Six of these uprights a year go into the landing sled of a deep-sea vehicle, each standing on a round runner 80 mm across and holding up a rail whose underside is 490 mm above the runner's axis. Measured from that axis, a floor beam 80 mm wide meets the post's inboard side 30 mm inboard and from 30 to 70 mm up, and gussets 10 mm thick can run up the middle of its fore and aft faces from 40 to 130 mm. Each post takes 18 kN downwards when a corner lands first, with 4.5 kN sideways as the ship rolls, and works in sea water at 600 bar.

Box section of 60 x 80 x 8 mm in 6061 suits both neighbours. Its 80 mm side matches the floor beam, and half of its 60 mm width puts the inboard face where the beam ends. It is sawn, then its foot is coped on the mill to the runner's 80 mm, so the weld follows a close joint.

The side load bends the post between floor beam and rail, 420 mm apart: 4.5 kN x 210 mm = 945 N m, or 29 MPa. The 18 kN adds 9 MPa on 1,984 mm². The 38 MPa leave ample room below the 110 MPa or so that a welded joint bears.

Sealed, the flat walls would collapse at depth, so two 12 mm holes pass through the fore and aft faces. The lower one is 140 mm above the runner's axis and clears the gusset by 4 mm. A little water stays below it, which has to be rinsed out.

The model, in CadQuery:

```python
"""Sled post. x points up from the runner's axis, and z runs along the runner."""

import cadquery as cq

RUNNER_D = 80
SLED_TOP = 590
SLED_RAIL = (80, 60, 8)
SLED_POST = (60, 80, 8)
FLOOD_D, FLOOD_END = 12, 70  # every tube floods at depth
UNDER_RAIL = SLED_TOP - SLED_RAIL[1]
RUNNER_RISE = UNDER_RAIL - RUNNER_D / 2
COPE_START = 25  # the post's sawn end, above the runner's axis

w, h, wall = SLED_POST
post = (
    cq.Workplane("YZ", origin=(COPE_START, 0, 0))
    .rect(w, h)
    .rect(w - 2 * wall, h - 2 * wall)
    .extrude(RUNNER_RISE - COPE_START)
)
runner = cq.Workplane("XY").circle(RUNNER_D / 2).extrude(h, both=True)
post = post.cut(runner)  # coped to the runner
flood_holes = (
    cq.Workplane("XY")
    .pushPoints([(2 * FLOOD_END, 0), (RUNNER_RISE - FLOOD_END, 0)])
    .circle(FLOOD_D / 2)
    .extrude(h, both=True)
)
post = post.cut(flood_holes)

result = post
```
